The skirt of an indoor robot bulges into lobes. The right front lobe is cut off by an upright seam plane, and what lies beyond needs a removable cover. Sizes run along the seam, toward the robot's front, from the point nearest the skirt's upright axis (x), and up from the floor (z).
- It continues the painted skirt: at the seam about 270 wide, from x -73 to 198, and up to z 208. It bulges about 77 beyond the seam, widest at z 90.
- A floor plate runs under it, its top at z 36.
- A wheel inside reaches 26 beyond the seam at x 137, z 50.
- A 77 mm speaker faces outward in the seam plane at x 63, z 140, and must be heard.
- A separate frame, made to suit, stiffens the rim and holds the cover.
- Shoes and trolleys knock it.
- 100 a year.

This is a shallow bowl, open toward the body and below, so it draws straight off a form along the seam's normal. At 100 a year a thermoforming tool is enough. ABS takes the knocks and the paint; the wall is 3 mm. The sheet starts at about 4.5 mm, since it stretches over the form to some 1.5 times its area.

The edge stops 1.5 mm short of the seam plane, which leaves an even visible joint, and 0.5 mm above the floor plate, so the cover doesn't rest on it. The inside has no ribs or bosses: a formed sheet can't have them, and the frame in the rim does that work.

Sound leaves through 25 drilled holes of 6 mm: one in the middle, eight at a radius of 21 mm and sixteen at 41 mm. Together they open 707 mm². The pattern is centred at x 48, z 152, on the upper part of the bulge.

The model, in CadQuery:

```python
"""Right cap."""

import math
import cadquery as cq

WALL = 3
BASE_Y = 3
BASE_LOW = 36
RING_HALF = (113, 105)
BASE_PLAN = [(-90, 282), (-70, 265), (-48, 222), (-25, 200), (0, 234), (22, 302), (45, 339), (68, 310), (90, 276)]
BASE_ROWS = [(36, 0.91, -3), (60, 0.974, -1), (90, 1, 0), (125, 0.965, -1), (160, 0.865, -1), (200, 0.69, 0), (245, 0.45, 0), (295, 0.22, 0), (345, 0.07, 0), (398, 0, 0)]
FRONT_SEAM, FRONT_SEAM_ANGLE, SEAM_GAP = 248, 25, 1.5
SPEAKER_HOLES, SPEAKER_HOLE, GRILLE_AT = [(0, 1), (21, 8), (41, 16)], 6, (48, 152)  # radius and count of each ring
Y, Z = cq.Vector(0, 1, 0), cq.Vector(0, 0, 1)


def circle_of(radius, *angles):
    return [(radius * math.cos(math.radians(a)), radius * math.sin(math.radians(a))) for a in angles]


def smooth(knots, rows, level_ends=False):
    """A cubic spline through rows of numbers at the knots: gives the row at any place between them."""
    count, steps = len(knots), [b - a for a, b in zip(knots, knots[1:])]
    rates = [[(v - u) / h for u, v in zip(a, b)] for a, b, h in zip(rows, rows[1:], steps)]
    slopes = [[0.0] * len(rows[0]) for _ in knots]
    for _ in range(60):
        for k in range(1, count - 1):
            g, h = steps[k - 1], steps[k]
            slopes[k] = [(h * (3 * p - a) + g * (3 * q - b)) / (2 * (g + h)) for p, q, a, b in zip(rates[k - 1], rates[k], slopes[k - 1], slopes[k + 1])]
        if not level_ends:
            slopes[0] = [(3 * p - b) / 2 for p, b in zip(rates[0], slopes[1])]
            slopes[-1] = [(3 * p - a) / 2 for p, a in zip(rates[-1], slopes[-2])]

    def row(s):
        k = min(max(sum(knot <= s for knot in knots) - 1, 0), count - 2)
        t, h = (s - knots[k]) / steps[k], steps[k]
        return [(1 + 2 * t) * (1 - t) ** 2 * a + t * (1 - t) ** 2 * h * p + t * t * (3 - 2 * t) * b + t * t * (t - 1) * h * q for a, b, p, q in zip(rows[k], rows[k + 1], slopes[k], slopes[k + 1])]
    return row


def loop(points):
    return cq.Wire.assembleEdges([cq.Edge.makeSpline(points, periodic=True, parameters=list(range(len(points) + 1)))])


base_plan = smooth([a for a, _ in BASE_PLAN], [[r] for _, r in BASE_PLAN], level_ends=True)
base_share = smooth([row[0] for row in BASE_ROWS], [row[1:] for row in BASE_ROWS])


def base_radius(z, angle, inset=0):
    """From the base's upright axis to its skin, less a wall."""
    if inset:
        r = base_radius(z, angle)
        rise, turn = base_radius(z + 0.5, angle) - base_radius(z - 0.5, angle), math.degrees(base_radius(z, angle + 0.5) - base_radius(z, angle - 0.5)) / r
        return r - inset * math.hypot(1, rise, turn)
    t = math.asin(math.sin(math.radians(angle)))
    ring, (share, swell) = 1 / math.hypot(math.cos(t) / RING_HALF[0], math.sin(t) / RING_HALF[1]), base_share(z)
    return ring + share * (base_plan(math.degrees(t))[0] - ring) + swell


def base_point(z, angle, inset=0):
    r = base_radius(z, angle, inset)
    return cq.Vector(r * math.cos(math.radians(angle)), BASE_Y + r * math.sin(math.radians(angle)), z)


def base_outline(z, inset):
    return loop([base_point(z, -26 + 7.5 * k, inset) for k in range(48)])


def base_body(inset, low, high):
    count = round((high - low) / 18)
    return cq.Solid.makeLoft([base_outline(low + (high - low) * k / count, inset) for k in range(count + 1)])


def seam():
    """The upright plane that cuts the cap off the base: its z points out of the lobe, its y up."""
    out = cq.Vector(*circle_of(1, FRONT_SEAM_ANGLE)[0], 0)
    return cq.Plane(origin=Y * BASE_Y + out * FRONT_SEAM, xDir=Z.cross(out), normal=out)


def lobe_body(inset, shift, low=BASE_LOW):
    """What lies beyond the seam, in the seam's coordinates."""
    base = base_body(inset, low, 290).moved(seam().location.inverse)
    beyond = cq.Workplane("XY", origin=(0, 0, shift)).box(800, 400, 200, centered=(True, False, False))
    return cq.Workplane(obj=base).intersect(beyond)


def drilled(holes, depth=8):
    return cq.Compound.makeCompound([cq.Solid.makeCylinder(d / 2, depth + 3, point - way * depth, way) for point, way, d in holes])


def grille():
    """The speaker holes of the cap, in the seam's coordinates."""
    lobe = lobe_body(0, 0)
    skin = max(lobe.faces().vals(), key=lambda face: face.Area())

    def strike(origin, way):
        """Where a line leaves the skin, and the skin's normal there."""
        inside = cq.Edge.makeLine(origin - way * 40, origin + way * 40).intersect(lobe.val())
        point = max((v.Center() for v in inside.Vertices()), key=lambda p: p.dot(way))
        return point, skin.normalAt(point)

    middle, way = strike(cq.Vector(*GRILLE_AT, 50), Z)
    centre = cq.Plane(origin=middle, xDir=Y.cross(way), normal=way)
    spots = [spot for r, count in SPEAKER_HOLES for spot in circle_of(r, *(360 * k / count for k in range(count)))]
    return [(*strike(centre.toWorldCoords(spot), way), SPEAKER_HOLE) for spot in spots]


def cap_plug():
    return lobe_body(WALL, -5, BASE_LOW - 8)


def make_right_cap():
    return lobe_body(0, SEAM_GAP, BASE_LOW + 0.5).cut(cap_plug()).cut(drilled(grille()))


result = make_right_cap()
```
